A glass-filled plastic nose, about 13.4 mm across at its end, cannot hold fine threads itself, so this part is moulded into it to carry the temperature adjuster of a mixing valve. Depths are from the nose's end face. An M4 × 0.5 adjusting screw presses on a 3.2 mm stud at 21.8 mm; it must move 0.7 mm outward, and 2.2 mm inward to a firm stop under its 4.8 mm head, whose underside stands at 15.3 mm. An M6 lock screw, 4 mm long, bears on that head at 11.3 mm, and an M6 cover with a 5.5 mm shank closes the mouth. The stud pushes the screw outward with up to 170 N. The threads stay dry, at up to 82 °C. Production is 4,000 a year.

The part is a threaded sleeve, turned from C360 brass bar, 9.5 mm across and 25.5 mm long. That leaves about 2 mm of plastic round it at the nose's end.

From the front it is tapped M6 for 16 mm, which serves both the lock screw and the cover. A 5.1 mm bore continues to a step at 17.5 mm. The adjuster's head meets this step after exactly 2.2 mm. Behind the step are 8 mm of M4 × 0.5 thread.

Two grooves, 2 mm wide and 8.3 mm at the root, key it into the plastic against the outward push. Their shoulders offer 2 × 16.8 mm², less 3.3 mm² that the valleys of a knurl take from one of them, so 170 N presses the plastic with 5.6 MPa. The grooves are round and do little against turning, and with a plain land between them only the plastic's shrinkage grip would resist the lock screw and cover. The 6 mm land therefore has a straight knurl of 0.8 mm pitch, 0.3 mm deep and no more than 9.5 mm across its crests. The torque of the lock screw and cover on the moulded joint still has to be tested.

CAD program (CadQuery, mm):

```python
"""Insert. Z runs outward along the axis; the nose's end face is at Z = 92.5, so a depth from it is 92.5 - Z."""

import cadquery as cq

TAIL_END = 70.7
NOSE_END = 92.5
COOLER = 2.2
ADJUSTER_D = 4
ADJUSTER_L = 6.5
LOCK_D = 6
LOCK_DRILL = 5.1
INSERT_D, INSERT_START, INSERT_TAPPED, INSERT_NECK, INSERT_GROOVES = 9.5, 67, 76.5, 8.3, (79, 87)
INSERT_STEP = TAIL_END + ADJUSTER_L - COOLER
KNURL_VALLEYS, KNURL_DEEP = 37, 0.3  # straight, 0.8 mm pitch


def groove(root, z0, z1):
    return cq.Workplane("XY", origin=(0, 0, z0)).circle(root).circle(root / 2).extrude(z1 - z0)


insert = cq.Workplane("XY", origin=(0, 0, INSERT_START)).circle(INSERT_D / 2).extrude(NOSE_END - INSERT_START)
for station in INSERT_GROOVES:
    insert = insert.cut(groove(INSERT_NECK, station - 1, station + 1))

# The knurl keys the land between the grooves against turning; its 90-degree valleys run out into them.
valleys = (
    cq.Workplane("XY", origin=(0, 0, INSERT_GROOVES[0]))
    .polarArray(INSERT_D / 2, 0, 360, KNURL_VALLEYS)
    .polygon(4, 2 * KNURL_DEEP)
    .extrude(INSERT_GROOVES[1] - INSERT_GROOVES[0])
)
insert = insert.cut(valleys)

insert = (
    insert
    .faces(">Z").workplane().hole(LOCK_D, NOSE_END - INSERT_TAPPED)
    .faces(">Z").workplane().hole(LOCK_DRILL, NOSE_END - INSERT_STEP)
    .faces(">Z").workplane().hole(ADJUSTER_D)
)

result = insert
```
